A welding robot's tilting head, 130 mm wide, swings 140° each way in this fork. Datum: the wrist centre, x forward, z up.

At x = −420 the forearm tube offers a 120 mm recess with 3 mm of free depth, eight 6.6 mm holes on a 136 mm circle, and a 6 mm pin at the top of that circle, midway between two holes. On the right, a reducer with a 68 mm body and an 84 mm flange seats 77 mm from the centre plane, with twelve M3 screws on 76 mm. On the left sit a 50 × 65 × 7 mm bearing from 76 mm out and a 60 mm seal from 70 mm.

Two motors, 55 mm square and 146 mm long, with 40 mm pilots and four M4 screws on 63 mm, lie across the wrist at x = −315: the right one at z = 62, the left at −62. They drive belts outside the fork and must slide 3 mm to tension them. A 63 mm tube runs along x to −168. The motors' cables come in round it from the forearm, within 91 mm across. A belt cover stands on three M4 studs on each side: on the right at x = −64, −222 and −350 with z = 10, 44 and 24, on the left at the same x with z negative. The left side also takes an M8 gauge for the head's zero position at x = 57, z = 0, and an M5 earth screw on its upper edge at x = −300. Head and payload put 80 N m on the rear joint. 400 are built yearly.

The fork has to hold two bearing seats in line while a tube and two motors pass between them. One cored sand casting in A356-T6 does this without bolted joints.

The cheeks run from 67 to 90 mm either side, 2 mm clear of the head. A bridge between x = −246 and −166 ties them together, with a 66 mm bore for the tube. Apart from a small lug at its front, the left cheek's outline is the right one turned half a turn about x. Each rises only on its own motor's side: at x = −315 the opposite cheek ends 8 mm past the centre line, while the motor starts at 34.5 mm. A motor can therefore slide out sideways over it.

Motor holes are slots with 3 mm of travel. Shallow outside pockets, 4.8 mm deep, take threaded plates for the motor screws. The cheek faces and seats are milled first, then the motor bays and the rear spigot, which is 0.15 mm under the recess. The spigot is 2.5 mm high, which leaves 0.5 mm free in the recess. At 3 mm it would fill the free depth with nothing to spare, and could bottom before the joint faces meet.

The part in build123d (millimetres):

```python
"""Wrist fork."""

import math
from collections import namedtuple
from functools import cache
from build123d import *

DRAFT, STOCK, GABLE = 1.5, 3, 4  # on castings; GABLE is the stock at the parting, on a face across it
LEAD_IN = 0.5
WIDE_SLIP = 0.15
PITCH = {3: 0.5, 4: 0.7, 5: 0.8, 6: 1, 8: 1.25, 10: 1.5, 12: 1.75, 16: 2}  # ISO 261
CLEARANCE = {3: 3.4, 4: 4.5, 5: 5.5, 6: 6.6, 8: 9, 10: 11, 12: 13.5, 20: 22}  # ISO 273
Ring = namedtuple("Ring", "bore outside width")
Motor = namedtuple("Motor", "square length flange pilot circle screw shaft shaft_length sockets")
Socket = namedtuple("Socket", "plug across along way")
Plug = namedtuple("Plug", "thread outside length")
M12 = Plug(12, 16, 40)
WRIST_MOTOR = Motor(55, 146, 7, 40, 63, 4, 9, 24, (Socket(M12, 10, 130, (0, 0, -1)), Socket(M12, -10, 130, (0, 0, -1))))
GAUGE_THREAD = 8
SPOT_D = 20
A4_BORE = 92
WRIST_X = -420  # the wrist's rear face, from the wrist centre
TUBE_FLANGE_R = (82, 76)
TUBE_CIRCLE = 136
JOINT_SPIGOT, JOINT_COUNT = (120, 2.5), 8  # the recess's diameter; the spigot's height, 0.5 short of the recess's free depth
CHEEK_IN, CHEEK_OUT = 67, 90
CHEEK = [(0, 0, 46), (-290, -56, 150), (-350, 64, 30), (-354, 18, 26), (-200, -308, -300)]
CHEEK_HEEL = (-375, 0, 7)  # brings the cheek's end down to the parting
BRIDGE, BRIDGE_BORE, BRIDGE_BLENDS = (-246, -166), 66, (14, 24)
BRIDGE_BAND, WALL_BAND = [(86, 2), (10, 50, 42), (-84, 56)], [(90, 0, 6), (36, 62, 30), (-88, 76, 22)]
FORK_WALL, FORK_TAPER = (-404, -378, -366), 0.66
COVER_SCREWS = [(-64, 10), (-222, 44), (-350, 24)]
CHEEK_POCKET, CHEEK_POCKET_DEPTH = [(-100, 12, 21), (-184, 30, 24)], 14
WRIST_MOTOR_Y, WRIST_MOTOR_Z, MOTOR_SLIDE, MOTOR_BAY = 79, 62, 3, (82, 32)
TENSION_PLATE, TENSION_POCKET_DEPTH = (54, 4.76, 38), 4.8  # square, thickness, bore
BELT_PITCH = 3
Belt = namedtuple("Belt", "teeth driven driver")
A5_BELT = Belt(244, 30, 30)
A5_BODY = 68
A5_FLANGE = (84, 6)
A5_SEAT_Y = 77
A5_CIRCLE = 76
A5_CASE_COUNT = 12
A5_GAUGE_R, FORK_EARTH = 57, (-300, 78, 7)  # the earth lug lies on the left cheek's edge
SUPPORT_BEARING, SUPPORT_Y, SUPPORT_FLOAT = Ring(50, 65, 7), 76, 0.4
SUPPORT_SEAL = Ring(50, 60, 5)
SUPPORT_SEAL_Y = 70
SUPPORT_MOUTH = 53


def polar(radius, angle):
    return radius * math.cos(math.radians(angle)), radius * math.sin(math.radians(angle))


def circle_of(diameter, count, first=0):
    return [polar(diameter / 2, first + 360 * k / count) for k in range(count)]


def corners(width, height, x=0):
    return [(x + i * width / 2, j * height / 2) for i, j in ((1, 1), (-1, 1), (-1, -1), (1, -1))]


def facing(origin, normal, x_dir=None):
    """A plane on a face, with its normal out of the material."""
    return Plane(origin, x_dir or ((0, 1, 0) if abs(normal[0]) == 1 else (1, 0, 0)), normal)


def outline(points):
    """A polygon through (x, y) or (x, y, corner radius)."""
    anticlockwise = sum(a[0] * b[1] - a[1] * b[0] for a, b in zip(points, [*points[1:], points[0]])) > 0
    with BuildSketch(mode=Mode.PRIVATE) as sketch:
        Polygon(*[p[:2] for p in points[::1 if anticlockwise else -1]], align=None)
        for x, y, *radius in points:
            if radius:
                fillet(sketch.vertices().sort_by_distance((x, y, 0))[0], radius[0])
    return sketch.sketch


def plate(width, height, corner=0, at=(0, 0)):
    return outline([(at[0] + x, at[1] + y, *([corner] if corner else [])) for x, y in corners(width, height)])


def band_round(circles, grow=0):
    """The outline of a band that runs anticlockwise round circles (x, y, radius); a negative radius is a hollow."""
    circles = [(Vector(x, y), r + grow) for x, y, r in circles]
    runs = []
    for (a, ra), (b, rb) in zip(circles, circles[1:] + circles[:1]):
        normal = (b - a).normalized().rotate(Axis.Z, -math.degrees(math.acos((ra - rb) / (b - a).length)))
        runs.append((a + normal * ra, b + normal * rb))
    with BuildSketch(mode=Mode.PRIVATE) as sketch:
        with BuildLine():
            for (start, end), (following, _) in zip(runs, runs[1:] + runs[:1]):
                Line(start, end)
                TangentArc(end, following, tangent=end - start)
        make_face()
    return sketch.sketch


def pad(sketch, start, end, plane=Plane.XY, draft=0, edge=0, mode=Mode.ADD):
    """Extrudes a sketch between two heights over a plane; it narrows by the draft, and its far edge may be rounded."""
    with BuildPart(mode=Mode.PRIVATE) as prism:
        extrude(sketch, abs(end - start), taper=draft)
        if edge:
            fillet(prism.faces().sort_by(Axis.Z)[-1].edges(), edge)
    solid = prism.part if end > start else prism.part.mirror(Plane.XY)
    add(plane.offset(start).location * solid, mode=mode)


def ridge(sketch, half, plane=Plane.XY, edge=0, mode=Mode.ADD):
    """A pad to both sides of a parting plane, drafted each way."""
    with BuildPart(mode=Mode.PRIVATE) as both:
        for end in (half, -half):
            pad(sketch, 0, end, plane, DRAFT, edge)
    add(both.part, mode=mode)


def turned(profile, plane=Plane.XY, mode=Mode.ADD):
    """Revolves a profile of (radius, height) about a plane's normal."""
    revolve(plane.location * Plane.XZ.location * outline(profile), Axis(plane.origin, plane.z_dir), mode=mode)


def rod(diameter, start, end, plane=Plane.XY, mode=Mode.ADD):
    with Locations(plane.offset((start + end) / 2)):
        Cylinder(diameter / 2, abs(end - start), mode=mode)


Seat = namedtuple("Seat", "plane steps")  # a stepped bore: (diameter, depth, lead-in), the widest first


def seat_profile(seat):
    profile, top = [], 0
    for diameter, depth, lead in seat.steps:
        r = diameter / 2
        profile += [(r + lead, -top), (r, -top - lead), (r, -depth)] if lead else [(r, -top), (r, -depth)]
        top = depth
    return profile


def sink(*seats):
    for seat in seats:
        turned([(0, 0), *seat_profile(seat), (0, -seat.steps[-1][1])], seat.plane, Mode.SUBTRACT)


Holes = namedtuple("Holes", "kind plane points d depth through pitch counterbore", defaults=(False, 0, None))


def tapped(plane, points, d, depth, through=False, pitch=0):
    return Holes("tap", plane, points, d, depth, through, pitch or PITCH[d])


def spot_face(holes, diameter, depth):
    return Seat(Plane(mouths(holes, depth)[0]), [(diameter, depth, 0)])


def drill(*patterns):
    """Cuts patterns of holes; under a blind thread the core hole goes three pitches further."""
    for holes in patterns:
        r = holes.d / 2
        profile = [(0, 0), (r, 0), (r, -holes.depth)]
        if holes.counterbore:
            wide, deep = holes.counterbore
            profile[1:2] = [(wide / 2, 0), (wide / 2, -deep), (r, -deep)]
        if holes.kind == "tap" and not holes.through:
            core = round(holes.d - holes.pitch + 0.01, 1) / 2
            profile += [(core, -holes.depth), (core, -holes.depth - 3 * holes.pitch)]
        with BuildPart(mode=Mode.PRIVATE) as cutter:
            turned([*profile, (0, profile[-1][1])])
        with Locations(*mouths(holes)):
            add(cutter.part, mode=Mode.SUBTRACT)


def mouths(holes, lift=0):
    return [holes.plane.location * Pos(x, y, lift) for x, y in holes.points]


def face_off(plane):
    """Takes away the stock that stands beyond a machined face."""
    split(bisect_by=plane, keep=Keep.BOTTOM)


def motor_screws(motor):
    return circle_of(motor.circle, 4, 45)


def gauge_boss(root, radius, angle):
    return Rot(0, 0, angle) * outline([(root, -18), (radius + 12, -9, 8), (radius + 12, 9, 8), (root, 18)])


def earth_hole(plane, points):
    return tapped(plane, points, 5, 10)


def across(x, y, z):
    """A side view: x forward, y up, the normal to the robot's right."""
    return facing((x, y, z), (0, -1, 0))


JOINT_SCREWS = circle_of(TUBE_CIRCLE, JOINT_COUNT, 180 / JOINT_COUNT)
JOINT_DOWEL = [(0, TUBE_CIRCLE / 2)]


def belt_centres(belt):
    big, small = (n * BELT_PITCH / (2 * math.pi) for n in (belt.driven, belt.driver))
    free = (belt.teeth * BELT_PITCH - math.pi * (big + small)) / 4
    return free + math.sqrt(free ** 2 - (big - small) ** 2 / 2)


def wrist_motor_at(belt):
    return -math.sqrt(belt_centres(belt) ** 2 - WRIST_MOTOR_Z ** 2), WRIST_MOTOR_Z


RIGHT = across(0, 0, 0)
LEFT = Plane(Rot(180, 0, 0) * RIGHT.location)
ALONG = facing((0, 0, 0), (1, 0, 0))
MOTOR_AT = wrist_motor_at(A5_BELT)
FORK_REAR = facing((WRIST_X, 0, 0), (-1, 0, 0), (0, -1, 0))
A5_SEAT = Seat(RIGHT.offset(CHEEK_OUT), [(A5_FLANGE[0] + 1, CHEEK_OUT - A5_SEAT_Y, 0), (A5_BODY, CHEEK_OUT - CHEEK_IN + 1, LEAD_IN)])
SUPPORT_SEAT = Seat(LEFT.offset(CHEEK_OUT), [(SUPPORT_BEARING.outside, CHEEK_OUT - SUPPORT_Y + SUPPORT_FLOAT, LEAD_IN), (SUPPORT_SEAL.outside, CHEEK_OUT - SUPPORT_SEAL_Y, LEAD_IN),
                                             (SUPPORT_MOUTH, CHEEK_OUT - CHEEK_IN + 1, 0)])
A5_CASE_HOLES = tapped(RIGHT.offset(A5_SEAT_Y), circle_of(A5_CIRCLE, A5_CASE_COUNT, 180 / A5_CASE_COUNT), 3, A5_SEAT_Y - CHEEK_IN, True)
COVER_HOLES = [tapped(side.offset(CHEEK_OUT), COVER_SCREWS, 4, 10) for side in (RIGHT, LEFT)]
FORK_HOLES = tapped(FORK_REAR, JOINT_SCREWS, 6, 12)
FORK_DOWEL_HOLE = Holes("ream", FORK_REAR, JOINT_DOWEL, 6, 10)
A5_GAUGE_HOLE = tapped(LEFT.offset(CHEEK_OUT), [(A5_GAUGE_R, 0)], GAUGE_THREAD, CHEEK_OUT - CHEEK_IN, True)
FORK_EARTH_HOLE = earth_hole(facing(FORK_EARTH, (0, 0, 1)), [(0, 0)])
FORK_EARTH_FLAT = spot_face(FORK_EARTH_HOLE, SPOT_D, 2)


def motor_slots():
    with BuildSketch(mode=Mode.PRIVATE) as slots:
        with Locations(MOTOR_AT):
            SlotCenterToCenter(MOTOR_SLIDE, WRIST_MOTOR.pilot + 0.2)
            with Locations(*motor_screws(WRIST_MOTOR)):
                SlotCenterToCenter(MOTOR_SLIDE, CLEARANCE[WRIST_MOTOR.screw])
    return slots.sketch


def tension_pocket():
    return plate(TENSION_PLATE[0] + MOTOR_SLIDE + 1, TENSION_PLATE[0] + 1, 5, MOTOR_AT)


def motor_bay():
    """In the top view, for the right cheek."""
    return plate(MOTOR_BAY[0], 24, 10, (MOTOR_AT[0], 12 - WRIST_MOTOR_Y))


@cache
def fork_body():
    start, (rear, middle, front) = WRIST_X - JOINT_SPIGOT[1] - GABLE, FORK_WALL
    wall, band = (outline([*half, *[(-y, -z, *radius) for y, z, *radius in half]]) for half in (WALL_BAND, BRIDGE_BAND))
    waist = [(BRIDGE[0] - 40, CHEEK_OUT), (BRIDGE[0] - 40, CHEEK_IN + 9), (BRIDGE[0], CHEEK_IN, BRIDGE_BLENDS[0]), (BRIDGE[0], -CHEEK_IN, BRIDGE_BLENDS[0]),
             (BRIDGE[0] - 40, -CHEEK_IN - 9), (BRIDGE[0] - 40, -CHEEK_OUT)]
    waist += [(sum(BRIDGE) - x, -y, *BRIDGE_BLENDS[1:] * len(radius)) for x, y, *radius in waist]
    with BuildPart() as bridge:
        ridge(outline(waist), 70)
        pad(band, BRIDGE[0] - 50, BRIDGE[1] + 50, ALONG, mode=Mode.INTERSECT)
    slab = plate(520, CHEEK_OUT + STOCK + 1 - CHEEK_IN, at=(-180, -(CHEEK_OUT + STOCK + 1 + CHEEK_IN) / 2))
    with BuildPart() as lug:
        ridge(slab, 110)
        pad(gauge_boss(CHEEK[0][2] - 8, A5_GAUGE_R, 0), CHEEK_IN - 5, CHEEK_OUT + 10, RIGHT, mode=Mode.INTERSECT)
    with BuildPart() as cheek:
        ridge(slab, 110)
        pad(band_round([*CHEEK[:3], CHEEK_HEEL, *CHEEK[3:]]), CHEEK_IN - 5, CHEEK_OUT + 10, RIGHT, mode=Mode.INTERSECT)
    with BuildPart() as fork:
        turned([(0, WRIST_X - 8), (TUBE_FLANGE_R[1], WRIST_X - 8), (TUBE_FLANGE_R[1], middle - 12, 20), (TUBE_FLANGE_R[1] - 12, front + 2), (0, front + 2)], ALONG)
        loft([ALONG.offset(x) * scale(wall, share, mode=Mode.PRIVATE) for x, share in ((rear, FORK_TAPER), (middle, 1), (front + 2, 1))], ruled=True)
        ridge(plate(front + 1 - start, 3 * CHEEK_OUT, at=((start + front + 1) / 2, 0)), CHEEK_OUT, mode=Mode.INTERSECT)
        for turn in (0, 180):
            add(Rot(turn, 0, 0) * cheek.part)
        add(bridge.part)
        add(Rot(180, 0, 0) * lug.part)
    return fork.part


def fork_passage(prints=8):
    with BuildPart() as passage:
        rod(A4_BORE, WRIST_X - prints, FORK_WALL[2] + 4, ALONG)
        rod(BRIDGE_BORE, FORK_WALL[2], BRIDGE[1] + prints, ALONG)
    return passage.part


with BuildPart() as fork:
    add(fork_body())
    add(fork_passage(), mode=Mode.SUBTRACT)
    spigot, high = (JOINT_SPIGOT[0] - WIDE_SLIP) / 2, JOINT_SPIGOT[1]
    turned([(0, high), (spigot - LEAD_IN, high), (spigot, high - LEAD_IN), (spigot, 0), (CHEEK_OUT, 0), (CHEEK_OUT, 10), (0, 10)], FORK_REAR, Mode.SUBTRACT)
    for side, turn in ((RIGHT, 0), (LEFT, 180)):
        face_off(side.offset(CHEEK_OUT))
        pad(motor_bay(), MOTOR_BAY[1], 110, Plane.XY.rotated((turn, 0, 0)), mode=Mode.SUBTRACT)
        pad(band_round(CHEEK_POCKET), CHEEK_OUT - CHEEK_POCKET_DEPTH, CHEEK_OUT, side, mode=Mode.SUBTRACT)
        pad(tension_pocket(), CHEEK_OUT - TENSION_POCKET_DEPTH, CHEEK_OUT, side, mode=Mode.SUBTRACT)
        pad(motor_slots(), WRIST_MOTOR_Y - 1, CHEEK_OUT, side, mode=Mode.SUBTRACT)
    sink(A5_SEAT, SUPPORT_SEAT, FORK_EARTH_FLAT)
    drill(A5_CASE_HOLES, *COVER_HOLES, FORK_HOLES, FORK_DOWEL_HOLE, A5_GAUGE_HOLE, FORK_EARTH_HOLE)

result = fork.part
```
